Fitters reach a robot's backup batteries through one hand hole and its cable clip through another. Both holes get the same lid; design that lid.

Each seat is a machined pad, with the middle of its hand hole as datum. From there it reaches at least 38 mm to each side and 84.3 mm to each end. Tapped M4 holes lie at 30 mm to each side and 74 mm to each end. Round the opening runs a recess of 62 by 140 mm with a soft seal in it, which the lid presses down by 1 mm. The lid has to rest on the metal outside the recess and hold the seal down along its whole length; allow 200 N for its push.

Dust, splashes and the odd dropped spanner are normal. With two to a robot we need 600 a year.

The seal pushes between screws that stand 148 mm apart, so stiffness sets the thickness. In 4 mm steel, 200 N spread over that span lifts the middle by about 5 × 200 × 148³ / (384 × 210,000 × 405) = 0.1 mm. In 2 mm sheet it would be 0.8 mm, which would take most of the seal's 1 mm of squeeze.

So it is a flat plate of mild steel, 76 by 168 by 4 mm, cut by laser, tumbled and painted. It needs no ribs or bent edges, and it shrugs off a spanner.

It ends just inside the pad, but flush with it along one long side of the battery hole. It rests on 7 mm of metal along each side of the recess and 14 mm at each end, where the screws are. The four holes are 4.5 mm, and the corners have a 3 mm radius.

CAD program (build123d, mm):

```python
"""Box lid."""

import math
from functools import cache
from typing import NamedTuple
from build123d import *

LEAD_IN = 0.5
CLEARANCE = {3: 3.4, 4: 4.5, 5: 5.5, 6: 6.6, 8: 9, 10: 11, 12: 13.5}
FLIP = Rot(180, 0, 0)


def up(z):
    return Pos(0, 0, z)


def corners(x, y):
    return [(x, y), (-x, y), (-x, -y), (x, -y)]


class Bore(NamedTuple):
    """Round steps (diameter, depth) under a seat. A step of no depth is a facing; the diameters in fits locate something."""
    seat: Location
    steps: tuple
    fits: tuple = ()
    island: float = 0  # the radius of what a facing leaves in the middle


class Flat(NamedTuple):
    """A machined face, or the floor of a pocket, within a rounded rectangle. root: the fillet at its walls."""
    seat: Location
    length: float
    width: float
    corner: float = 1
    rise: float = 8
    root: float = 0


LID_SIZE = (76, 168)
LID_SCREWS = corners(30, 74)
THICK_SHEET = 4


def outline(points, plane=Plane.XY):
    """A closed sketch through (u, v) or (u, v, corner radius)."""
    with BuildSketch() as sketch:
        area = sum(a[0] * b[1] - b[0] * a[1] for a, b in zip(points, [*points[1:], points[0]]))
        Polygon(*[p[:2] for p in (points if area > 0 else points[::-1])], align=None)
        for u, v, r in (p for p in points if len(p) > 2):
            fillet(sketch.vertices().sort_by_distance((u, v, 0))[0], r)
    return plane * sketch.sketch


def section(points):
    """Half a section (r, z) of a round piece."""
    return outline(points, Plane.XZ)


def spun(points, seat=Location()):
    with BuildPart() as part:
        revolve(section(points), Axis.Z)
    return seat * part.part


def rounded_box(seat, length, width, corner, high, taper=0, edge=0):
    with BuildPart() as part:
        with BuildSketch():
            RectangleRounded(length, width, corner)
        extrude(amount=high, taper=taper)
        if edge:
            fillet(part.edges().group_by(Axis.Z)[-1], edge)
    return seat * part.part


def cutters(feature):
    """The room that a machined feature takes out of a piece."""
    if isinstance(feature, Flat):
        return [rounded_box(feature.seat * up(feature.rise) * FLIP, feature.length, feature.width, feature.corner, feature.rise, edge=feature.root)]
    if isinstance(feature, Bore):
        line, top = [(feature.island, 8)], -8
        for d, depth in feature.steps:
            line += [(d / 2 + LEAD_IN, -top), (d / 2, -top - LEAD_IN)] if d in feature.fits else [(d / 2, -top)]
            line, top = line + [(d / 2, -depth)], depth
        return [spun(line + [(feature.island, -top)], feature.seat)]
    r, core = feature.d / 2, (feature.d - feature.pitch - 0.2 * (0 < feature.reamed < feature.depth)) / 2
    line = [(0, 3), (feature.seat[0] / 2, 3), (feature.seat[0] / 2, -feature.seat[1]), (r, -feature.seat[1])] if feature.seat else [(0, 0.5), (r, 0.5)]
    if 0 < (sized := feature.thread or feature.reamed) < feature.depth:
        line += [(r, -sized), (core, -sized)]
    hole = spun(line + [(core, -feature.depth), (0, -feature.depth - core / math.tan(math.radians(feature.point / 2)))])
    return [place * hole for place in feature.places]


def machined(blank, features, rooms=()):
    """A blank with its cored rooms, then its faces, bores and holes."""
    with BuildPart() as part:
        add(blank)
        for room in rooms:
            add(room, mode=Mode.SUBTRACT)
        for feature in features.values():
            add(cutters(feature), mode=Mode.SUBTRACT)
    return part.part


def plate(shape, thick, holes=(), windows=(), features=None):
    """A flat piece: its outline, holes as (diameter, centres), other windows, and what is tapped after cutting."""
    with BuildPart() as part:
        with BuildSketch():
            add(shape)
            for d, centres in holes:
                with Locations(*centres):
                    Circle(d / 2, mode=Mode.SUBTRACT)
            for window in windows:
                add(window, mode=Mode.SUBTRACT)
        extrude(amount=thick)
    return machined(part.part, features) if features else part.part


@cache
def make_box_lid():
    return plate(RectangleRounded(*LID_SIZE, 3), THICK_SHEET, [(CLEARANCE[4], LID_SCREWS)])


result = make_box_lid()
```
